Conveyor shafts run above a welded frame, and their outer bearings need to be held up from it. The frame beam below is a tube 80 mm wide with corners rounded to 12 mm, so its top is flat over 56 mm. The steel plate that takes the bearings is 50 mm wide, and its underside must be 308 mm above the beam. The shaft's axis is 350 mm above the beam.

Glass puts well under 1 kN on each support. The hard case is the one beside the drive: a chain pulls its shaft with 3.5 kN, downward at 45 degrees and along the beam. I want one design for all of them. Everything here is welded and painted, and stands indoors. Quantity: 1200 a year.

The chain decides this part, not the glass. Its 3.5 kN splits into 2.45 kN down and 2.45 kN sideways, and the sideways part acts 350 mm above the beam: 0.86 kN m at the foot.

A square tube of 50 x 50 x 3 mm has a section modulus of about 7.8 cm³, so it sees 110 MPa in bending and 5 MPa in compression. S235 carries that. The others are lightly loaded, but a thinner tube for them would save little and add a second item to stock and mix up.

At 50 mm the tube matches the bearing plate's width and leaves 3 mm of the beam's flat on each side for the weld. That is enough: a fillet with 4 mm legs runs 1 mm on to the rounding, which has dropped by less than 0.1 mm there. It is sawn square to 308 mm with no holes. With 1200 a year, one saw stop and no further work is the cheapest way to make it.

The model, in CadQuery:

```python
"""Post."""

import cadquery as cq

FRAME_Z = 410
FRAME_H = 160
FRAME_TOP = FRAME_Z + FRAME_H / 2
TUBE = (50, 50, 3)
WORK_Z = 900
ROLL_D = 120
SHAFT_Z = WORK_Z - ROLL_D / 2
PILLOW_H = 32
CAP = (116, 50, 10)
CAP_TOP = SHAFT_Z - PILLOW_H


def tube(section, length):
    """A length of standing rectangular tube to EN 10219; section: width (along x), height, wall."""
    w, h, wall = section
    outer = cq.Workplane("XY").rect(w, h).extrude(length).edges("|Z").fillet(2 * wall)
    inner = cq.Workplane("XY").rect(w - 2 * wall, h - 2 * wall).extrude(length).edges("|Z").fillet(wall)
    return outer.cut(inner)


result = tube(TUBE, CAP_TOP - CAP[2] - FRAME_TOP)
```
